Hair that winds round a floor robot's brush roller has to be stripped off while the roller turns at 1,200 rpm. From the roller's axis, its bristles reach 19 mm and its rubber blades 18.4 mm; the stripper must touch the first and miss the second. It sits in a suction hood 64 mm wide, in two places: on the front wall, 1 mm ahead of the axis, where 27 mm above the axis is free, and on the rear wall, 20 mm behind the axis, where an air opening starts 18 mm above it. Both walls are ABS and lean by 0.5°. One part should serve both places, so 600,000 are needed a year. A jam can pull with 8 N.

Only 0.6 mm lies between the bristles' reach and the blades', so the stripper is a row of short, stiff teeth whose tips end in that band. They dip 0.3 to 0.4 mm into the bristles and clear the blades by about 0.2 mm.

A back 62 mm long and 4 mm high carries 19 teeth at a pitch of 3.3 mm. They are 3 mm long, and widen from 1 mm at the tip to about 1.5 mm at the root. If four teeth share the 8 N, each root sees 2 × 3 = 6 N mm, or about 12 MPa at 1.4 mm thickness. One tooth alone would be overloaded.

The comb is a separate flat piece, because teeth moulded on the hood's upright walls would lock it in its mould. It is of ABS like the hood, so its plain back can be welded on at either wall.

The model, in build123d:

```python
"""Comb. Its teeth hang down from z = 0 and strip hair from the bristles.

The face on y = 0 is welded to the wall. There z = 0 lies above the roller's axis: by 21.6 at the front wall, by 4.5 at the rear wall.
"""

from build123d import *

DRAFT = 1
HOOD_HALF = 32


def polygon(points, r=0):
    """A face through the points. A point's third value is the radius of its corner."""
    face = Face(Wire.make_polygon([p[:2] for p in points]))
    face = face if face.normal_at().Z > 0 else Face(Wire.make_polygon([p[:2] for p in points[::-1]]))
    for p in points:
        if radius := p[2] if len(p) > 2 else r:
            face = face.fillet_2d(radius, [face.vertices().sort_by_distance(p[:2])[0]])
    return face


def rect(x0, x1, y0, y1, r=0):
    return polygon([(x0, y0), (x1, y0), (x1, y1), (x0, y1)], r)


def prisms(sketches, start, end, draft=DRAFT, axis="z"):
    """The sketches, extruded from start to end. They shrink on the way by the draft."""
    plane, way = {"x": (Plane.YZ, 1), "y": (Plane.XZ, -1), "z": (Plane.XY, 1)}[axis]
    solids = []
    for face in (f for sketch in (sketches if isinstance(sketches, list) else [sketches]) for f in sketch.faces()):
        solid = Solid.extrude(Pos(0, 0, way * start) * face, (0, 0, way * (end - start)))
        if draft:
            walls = [f for f in solid.faces() if abs(f.normal_at().Z) < 0.5]
            solid = solid.draft(walls, Plane((0, 0, way * start), z_dir=(0, 0, way * (end - start))), draft)
        solids.append(plane * solid)
    return solids


def pad(sketches, start, end, draft=DRAFT, axis="z"):
    add(prisms(sketches, start, end, draft, axis))


half = HOOD_HALF - 1
with BuildPart() as comb:
    pad([rect(-half, half, 0, 4), *(polygon([(x - 0.5, -3), (x + 0.5, -3), (x + 0.8, 0.5), (x - 0.8, 0.5)]) for x in (3.3 * k for k in range(-9, 10)))], 0, 1.4, 0, "y")

result = comb.part
```
